Background: two wires close the index and middle fingers of a worn glove. They cross the palm from the wrist, and this piece guides them and takes their sheaths' thrust.

Datum: rear edge at the wrist, inner face there, and the line up the arm from midway between the index and middle knuckles (plus toward the little finger).
- Sheath stops at the rear edge, at -7 and +2 mm, 2.5 mm outside the inner face: body 5 mm across and 4 long, neck 2.2. Thrust up to 100 N each, toward the fingers.
- Wire liners, 2.4 mm outside, run forward from the stops to -22 and +13 mm at the finger roots.
- The palm is 8 mm shallower at the finger roots; the step lies 85 to 103 mm forward.
- When the middle finger closes, the loops round it swing onto the palm at its root: from 101 mm forward, leave -7 to +21 mm free.
- Two band studs, 32 mm forward at +16 and 80 mm forward at +18: head 4.6 mm, foot 9 mm, pull 40 N. Bands arrive 5 mm outside the inner face.
- Straps 21 mm wide lap onto the inner face 16 and 60 mm forward, and two 8.5 mm wide 112 mm forward.
- Against skin; ten a year.

The piece must follow a moving palm, yet keep two wires on course. I print it in soft TPU 85A (the parts list has it under PETG, which wouldn't fold with the hand), in one piece and without a mould.

The sheet is 2 mm thick, too thin for a 2.4 mm liner, so a ridge 7 mm wide and 3 mm high follows each lane. The liners lie in 2.6 mm grooves open toward the skin. At the heel of the hand the wire pulls toward the skin and would drag the liner out, so there the groove is bridged on that side and open outward for 14 mm.

At the wrist a block 8 mm long holds both stops behind 4.2 mm lips. With a 0.2 mm chamfer on the stop's end, 100 N on 12.8 mm² of floor is 7.8 MPa, high for so soft a material, so creep needs a test. Bosses 13 mm across lift the studs to the bands, and recesses keep their feet off the skin.

CAD program (FreeCAD, mm):

```python
"""Palm piece. x runs up the arm, y out of the palm and z toward the little finger; the brief's datum lies at x = 112, y = 50, z = 0."""

import FreeCAD as App
import Part
from FreeCAD import Vector
from math import cos, radians, sin, tan

SHEET = 3
STRAP_T = 2
LINER_GRIP = 0.2
ARCH = 11
REAR_X = 112
BAND_PITCH = 10.5
BAND_X, BAND_SKEW = (35, 82), (8, 7)  # hand band, wrist band
BAND_ROOT_Z = -7
BAND_TAIL = 25
BAND_HEAD_D = 4.6
STUD_COLLAR = 0.5
STUD_BOSS_D = 13
STUD_FOOT_D = 9
STUD_COVER = 3.5
STUD_PLAY = 0.2
PALM_FRONT_Y, PALM_REAR_Y, RAMP_X = 42, 50, (9, 27)
PALM_LOW, PALM_HIGH = -17, 27
PALM_CORNERS = [(-28, -32, 2), (-25, -40, 3), (-6, -31, 8), (9, -29, 8), (24, PALM_LOW, 14), (REAR_X, PALM_LOW, 3), (REAR_X, PALM_HIGH, 3), (30, PALM_HIGH, 20),
                (10, 32, 6), (-7, 32, 4), (-7, 21, 2), (11, 21, 6), (11, -7, 6), (-7, -7, 2), (-7, -12, 4)]  # cut back where the middle finger's loops close
RIDGE_H, RIDGE_W = 3, 7
PALM_LINER_D, PALM_LINER_H, PALM_GROOVE_W = 2.4, 2.5, 2.6
RIDGE_X, GROOVE_X, BRIDGE_X = 4, 6, (17, 31)  # the wires leave the bridges so far back that they pull the knuckles to a right angle
PALM_SHEATH_Z, PALM_MOUTH_Z = (-7, 2), (-22, 13)
LANE_BEND_X = (8, 46)
STOP_NECK_L = 2
STOP_D = 5
STOP_L = 4
ANCHOR_L, ANCHOR_T, ANCHOR_R, ANCHOR_LIP = 8, 7, 1, 0.4  # the blocks in which the stops sit
ANCHOR_X = REAR_X - ANCHOR_L


def walk(start, runs, distance=None):
    """Where a course ends, or where it is after that distance."""
    y, z, heading, side = start
    for length, turn in runs:
        if distance is not None:
            share = min(max(distance / length, 0), 1)
            distance, length, turn = distance - length, length * share, turn * share
        chord = 2 * length / radians(turn) * sin(radians(turn) / 2) if turn else length
        y += chord * sin(radians(heading + turn / 2))
        z += chord * cos(radians(heading + turn / 2)) * side
        heading += turn
    return y, z, heading, side


def walk_back(start, runs):
    """Where these runs begin, if they end at start."""
    return walk(start, [(-length, -turn) for length, turn in runs[::-1]])


def face_at(course, distance):
    """The middle plane of a sheet at that place, looking away from the hand."""
    y, z, heading, side = walk(*course, distance)
    return App.Placement(Vector(0, y, z), App.Rotation(Vector(1, 0, 0), 90 - side * heading))


def arc(radius, turn):
    return radius * radians(turn), turn


def landed(start, runs, palm_y, lap):
    """A band's course, closed by the bend that lays its end flat, with its outer face at depth palm_y."""
    y, _, heading, _ = walk(start, runs)
    radius = (palm_y - STRAP_T / 2 - y) / (1 + cos(radians(heading)))
    return start, [*runs, arc(radius, 180 - heading), (lap, 0)]


BAND_Y, BAND_SEAT_Y = SHEET + STRAP_T / 2, PALM_REAR_Y + STRAP_T + RIDGE_H  # under the back, and over the palm piece's ridges
BAND_ROOTS = [[(7, 0)], [(22, 0), arc(46, ARCH + 2), (3, 0)]]  # from the end under the back to BAND_ROOT_Z
BAND_RUNS = [[(14, 0), arc(30, 35), (6.5, 0)], [(7, 0), arc(23, 90), (6, 0)]]
BAND_BUTTONED = (14, 11)  # the place of the stud, in pitches from BAND_ROOT_Z


def length_of(runs):
    return sum(length for length, _ in runs)


def band_place(k, n):
    """The distance of hole n from band k's fused end."""
    return length_of(BAND_ROOTS[k]) + n * BAND_PITCH


def band_course(k):
    """From under the back round the thumb's side, and over the ridges to the stud and the tail."""
    start, runs = landed(walk_back((BAND_Y, BAND_ROOT_Z, 0, -1), BAND_ROOTS[k]), BAND_ROOTS[k] + BAND_RUNS[k], BAND_SEAT_Y + STRAP_T, 0)
    return start, [*runs[:-1], (band_place(k, BAND_BUTTONED[k]) + BAND_TAIL - length_of(runs), 0)]


BANDS = [band_course(k) for k in range(2)]
BAND_PLACES = [App.Placement(Vector(x, 0, 0), App.Rotation(Vector(0, 1, 0), -skew)) for x, skew in zip(BAND_X, BAND_SKEW)]
STUD_DROP = App.Placement(Vector(0, 0, -STRAP_T / 2 - STUD_COLLAR), App.Rotation())
BAND_STUDS = [BAND_PLACES[k] * face_at(BANDS[k], band_place(k, BAND_BUTTONED[k])) * STUD_DROP for k in range(2)]


def rounded_face(corners):
    """A flat face with rounded corners; corners are (point, radius)."""
    bends = []
    for i, (corner, radius) in enumerate(corners):
        if radius:
            before = (corners[i - 1][0] - corner).normalize()
            after = (corners[(i + 1) % len(corners)][0] - corner).normalize()
            half = before.getAngle(after) / 2
            reach = radius / tan(half)
            middle = corner + (before + after).normalize() * (radius / sin(half) - radius)
            bends.append((corner + before * reach, middle, corner + after * reach))
        else:
            bends.append((corner, None, corner))
    edges = []
    for i, (start, middle, end) in enumerate(bends):
        if middle is not None:
            edges.append(Part.Arc(start, middle, end).toShape())
        edges.append(Part.LineSegment(end, bends[(i + 1) % len(bends)][0]).toShape())
    return Part.Face(Part.Wire(edges))


def rounded_outline(corners):
    """An outline as seen from the back of the hand, 80 deep each way; corners are (x, z, radius)."""
    return rounded_face([(Vector(x, -80, z), radius) for x, z, radius in corners]).extrude(Vector(0, 160, 0))


def stud_hole(head_d, cover):
    """With a recess that keeps the foot off the skin"""
    hole = Part.makeCylinder((head_d + STUD_PLAY / 2) / 2, 2 * cover, Vector(0, 0, -cover))
    recess = Part.makeCylinder(STUD_FOOT_D / 2 + STUD_PLAY, SHEET, Vector(0, 0, -cover - SHEET))
    return hole.fuse(recess)


def anchor_block(stops, thickness):
    """Thickens a rear edge round both sheath stops; its far face lies half of ANCHOR_T beyond them"""
    corner = stops[0] + Vector(-ANCHOR_L, ANCHOR_T / 2 - thickness, -ANCHOR_T / 2)
    block = Part.makeBox(ANCHOR_L, thickness, stops[1].z - stops[0].z + ANCHOR_T, corner)
    return block.makeFillet(ANCHOR_R, [e for e in block.Edges if e.CenterOfMass.x < stops[0].x - 1])


def stop_socket(stop, liner_d):
    """From the rear edge inward: a lip, the stop's seat, and the liner's way through the floor"""
    inward = Vector(-1, 0, 0)
    lip = Part.makeCylinder(STOP_D / 2 - ANCHOR_LIP, STOP_NECK_L, stop, inward)
    way = Part.makeCylinder(liner_d / 2, ANCHOR_L, stop, inward)
    seat = Part.makeCylinder(STOP_D / 2, STOP_L, stop + inward * (STOP_NECK_L / 2), inward)
    return lip.fuse(way).fuse(seat)


def palm_y(x):
    """The depth of the palm piece's inner face, which climbs from the finger roots over the heel of the hand."""
    share = min(max((x - RAMP_X[0]) / (RAMP_X[1] - RAMP_X[0]), 0), 1)
    return PALM_FRONT_Y + (PALM_REAR_Y - PALM_FRONT_Y) * share


def palm_layer(inner, outer, front=-80, rear=REAR_X + 50):
    """The palm piece's section along the arm, between two heights over its inner face, 60 wide each way."""
    stations = (front, *RAMP_X, rear)
    points = [(x, palm_y(x) + inner) for x in stations] + [(x, palm_y(x) + outer) for x in stations[::-1]]
    return rounded_face([(Vector(x, y, -60), 8 if x in RAMP_X else 0) for x, y in points]).extrude(Vector(0, 0, 120))


def lane(k, width):
    """The lane of finger k's closing wire, which swings clear of the thumb."""
    def edge(shift):
        return [(-40, PALM_MOUTH_Z[k] + shift, 0), (LANE_BEND_X[0], PALM_MOUTH_Z[k] + shift, 30), (LANE_BEND_X[1], PALM_SHEATH_Z[k] + shift, 40), (REAR_X + 1, PALM_SHEATH_Z[k] + shift, 0)]

    return rounded_outline(edge(-width / 2) + edge(width / 2)[::-1])


def along_lane(k, width, layer):
    return layer.common(lane(k, width))


# the bridges' length
HEEL = Part.makeBox(BRIDGE_X[1] - BRIDGE_X[0], 40, 120, Vector(BRIDGE_X[0], PALM_REAR_Y - 20, -60))


def palm_groove(k):
    """A liner's groove, open toward the skin but for a bridge at the heel, where the wire pulls that way."""
    return along_lane(k, PALM_GROOVE_W, palm_layer(-1, PALM_LINER_H + PALM_GROOVE_W / 2, GROOVE_X, ANCHOR_X)).cut(HEEL)


def palm_window(k):
    """Over the bridge the groove is open outward."""
    return along_lane(k, PALM_GROOVE_W, palm_layer(PALM_LINER_H - PALM_GROOVE_W / 2, 2 * RIDGE_H + STRAP_T)).common(HEEL)


PALM_STOPS = [Vector(REAR_X, PALM_REAR_Y + PALM_LINER_H, z) for z in PALM_SHEATH_Z]

palm = palm_layer(0, STRAP_T)
for k in range(2):  # a ridge over each lane
    palm = palm.fuse(along_lane(k, RIDGE_W, palm_layer(STRAP_T / 2, STRAP_T + RIDGE_H, RIDGE_X))).removeSplitter()
palm = palm.common(rounded_outline(PALM_CORNERS))
for k in range(2):
    palm = palm.cut(palm_groove(k))
    palm = palm.cut(palm_window(k))
palm = palm.removeSplitter()
palm = palm.fuse(anchor_block(PALM_STOPS, ANCHOR_T)).removeSplitter()
for stop in PALM_STOPS:
    palm = palm.cut(stop_socket(stop, PALM_LINER_D - LINER_GRIP))
for stud in BAND_STUDS:  # the studs look away from the hand
    boss = Part.makeCone(STUD_BOSS_D / 2 + 0.3, STUD_BOSS_D / 2, RIDGE_H, Vector(0, 0, -RIDGE_H))
    palm = palm.fuse(boss.transformed(stud.toMatrix())).removeSplitter()
for stud in BAND_STUDS:
    palm = palm.cut(stud_hole(BAND_HEAD_D, STUD_COVER).transformed(stud.toMatrix()))

result = palm.removeSplitter()
Part.show(result)
```
